Glued card trays move in pockets past two loading robots, and this part keeps their operator-side ends from swinging out. Three upright arms carry it, at 0, 600 and 1,620 mm along the line; each offers a 6 mm wide edge that reaches up to 796 mm above the floor. Its working face must lie 245 mm from the track's middle, where the trays' ends pass at 243 mm. Guiding starts about 60 mm before the first arm and ends at least 500 mm beyond the last. Trays can arrive 10 mm askew, but lugs carry them, so they rub with only about 5 N. One per cell makes 12 a year.

Card slides along the whole face, so it is bare 304 stainless, 5 mm thick and laser-cut as one strip. It is 71 mm high, from 735 to 806 mm above the floor, and about 2,330 mm long.

The first 70 mm is bent outward by 20 mm, twice the expected skew, and leads each tray into the 2 mm clearance. The bend has a 10 mm inside radius, so a tray's edge meets no sharp corner there.

The tail reaches 574 mm past the last arm. A 5 N rub at its end moves it about 2 mm by bending the tail, and about 6 mm if the last arm lets it turn, which is acceptable because the lugs hold the tray. A hard push would bend it further; this strip guides and doesn't stop anything.

The face is whole from end to end, as nothing has to pass through the strip. A slit from the top down to 12 mm above the foot would set a square edge, 59 mm high, across the path of the trays' glued flaps, which could catch on it.

The part in FreeCAD (millimetres):

```python
"""Front guide. x runs with the trays, and the first arm stands at x = 1670 to 1676. y = 0 is the middle of the sheet, with the track toward +y. z = 0 is the strip's foot, 735 above the floor."""

import math

import FreeCAD as App
import Part
from FreeCAD import Vector

GUIDE_X = (1540, 3870)
GUIDE_Z = (735, 806)
GUIDE_T = 5

outward = -1

(start, end), (low, high) = GUIDE_X, GUIDE_Z

# Sheet along z from 0, whose middle follows the path in x and y. radius: inside the bend
path = [Vector(start, 20 * outward, 0), Vector(start + 70, 0, 0), Vector(end, 0, 0)]
radius = 2 * GUIDE_T
half = GUIDE_T / 2
angle = math.atan2(20, 70)
middle = radius + half
centre = path[1] + Vector(middle * math.tan(angle / 2), middle * outward, 0)

# Directions from the bend's centre to its two ends and its middle
across, halfway, straight = [
    Vector(-math.sin(a), -outward * math.cos(a), 0) for a in (angle, angle / 2, 0)
]

outer = [centre + d * (radius + GUIDE_T) for d in (across, halfway, straight)]
inner = [centre + d * radius for d in (straight, halfway, across)]
tip_outer, tip_inner = path[0] + across * half, path[0] - across * half
end_outer, end_inner = path[2] + straight * half, path[2] - straight * half

outline = Part.Wire([
    Part.LineSegment(tip_outer, outer[0]).toShape(),
    Part.Arc(*outer).toShape(),
    Part.LineSegment(outer[2], end_outer).toShape(),
    Part.LineSegment(end_outer, end_inner).toShape(),
    Part.LineSegment(end_inner, inner[0]).toShape(),
    Part.Arc(*inner).toShape(),
    Part.LineSegment(inner[2], tip_inner).toShape(),
    Part.LineSegment(tip_inner, tip_outer).toShape(),
])
guide = Part.Face(outline).extrude(Vector(0, 0, high - low))

result = guide
Part.show(result)
```
